- Meters the oil or air that leaves a cylinder, set by hand and then locked. Depths run inward from the cylinder head's side face.
- Seat: the edge of a 2.4 mm hole, 12.7 mm deep.
- Bore: 4.76 mm, from 6.6 to 11.5 mm deep, sealed by a 3 x 1 mm O-ring.
- A sleeve with an 8-32 thread fills the hole from 0.7 to 6.6 mm deep. The needle enters it from its inner end before both go into the head.
- A lock nut 2.4 mm thick sits 0.5 mm deep.
- Wanted: about 0.5 mm² of opening less than half a turn off the seat, and finer below that.
- Up to 22 bar from inside. It must never leave the sleeve outward.
- A moving collar passes 8 mm outside the side face.
- -29 to 82 °C; 600 a year.

Fine control comes from a slow taper: 1.6 to 2.8 mm over 2.4 mm of length. At 135° off the seat the 8-32 thread has lifted it 0.30 mm. The gap is 0.30 × sin 14° = 0.073 mm, and round the seat that makes about 0.5 mm².

Behind the taper a 4.68 mm land fills the bore and carries the O-ring in a 3.15 mm groove, squeezed by about 20%. The land is wider than the sleeve's thread. Pressure pushes outward with about 39 N (17.8 mm² × 2.2), and the land stops against the sleeve after 2.5 turns.

The needle is 19.1 mm long. Shut, it stands 4.8 mm out of the head, enough for the lock nut. Wide open it stands 6.8 mm out and clears the collar. A 5/64 in hexagon socket in the end turns it. It is turned from stainless 303, which does not rust in damp air, and the socket is broached over a drilled pilot.

The model, in CadQuery:

```python
"""Needle. Origin at its point, z outward; shut, the point is 14.3 mm deep from the head's side face."""

import math
import cadquery as cq

LEAD = 0.5  # chamfer on the thread's outer end
DRILL_ANGLE = 118
UNC_8_D = 4.17
NEEDLE_BORE_D = 4.76
NEEDLE_L = 19.1
NEEDLE_TIP_D, NEEDLE_STEM_D, NEEDLE_TAPER_L = 1.6, 2.8, 2.4
NEEDLE_LAND_D, NEEDLE_LAND_Z, NEEDLE_SHOULDER_Z = NEEDLE_BORE_D - 0.08, 3.1, 5.7  # round the O-ring
NEEDLE_RING_Z = 4.35
NEEDLE_GROOVE_D, NEEDLE_GROOVE_W = 3.15, 1.3  # the O-ring's groove and the thread's relief
NEEDLE_RELIEF_Z = NEEDLE_SHOULDER_Z + NEEDLE_GROOVE_W / 2
NEEDLE_KEY, NEEDLE_KEY_L, NEEDLE_PILOT_D, NEEDLE_PILOT_L = 1.98, 2, 2, 2.6  # 5/64 hexagon key


def point(d):
    """The length of a twist drill's point."""
    return d / 2 / math.tan(math.radians(DRILL_ANGLE / 2))


def turned(*corners):
    """A solid revolved about Z, from corners given as (diameter, z)."""
    return (
        cq.Workplane("XZ")
        .polyline([(d / 2, z) for d, z in corners])
        .close()
        .revolve(360, (0, 0, 0), (0, 1, 0))
    )


def drilled(d, depth, top):
    return turned((0, top), (d, top), (d, top - depth), (0, top - depth - point(d)))


def groove(inner, outer, middle, width):
    return (
        cq.Workplane("XY", origin=(0, 0, middle - width / 2))
        .circle(outer / 2)
        .circle(inner / 2)
        .extrude(width)
    )


NEEDLE_POINT = [
    (NEEDLE_TIP_D, 0),
    (NEEDLE_STEM_D, NEEDLE_TAPER_L),
    (NEEDLE_LAND_D, NEEDLE_LAND_Z),
]
NEEDLE_SHANK = [(NEEDLE_LAND_D, NEEDLE_SHOULDER_Z), (UNC_8_D, NEEDLE_SHOULDER_Z), (UNC_8_D, NEEDLE_L)]

needle = turned((0, 0), *NEEDLE_POINT, *NEEDLE_SHANK, (0, NEEDLE_L)).faces(">Z").edges().chamfer(LEAD)
for z in (NEEDLE_RING_Z, NEEDLE_RELIEF_Z):
    needle = needle.cut(groove(NEEDLE_GROOVE_D, NEEDLE_BORE_D, z, NEEDLE_GROOVE_W))
needle = needle.cut(drilled(NEEDLE_PILOT_D, NEEDLE_PILOT_L, NEEDLE_L))
key = (
    cq.Workplane("XY", origin=(0, 0, NEEDLE_L))
    .polygon(6, NEEDLE_KEY / math.cos(math.pi / 6))
    .extrude(-NEEDLE_KEY_L)
)

result = needle.cut(key)
```
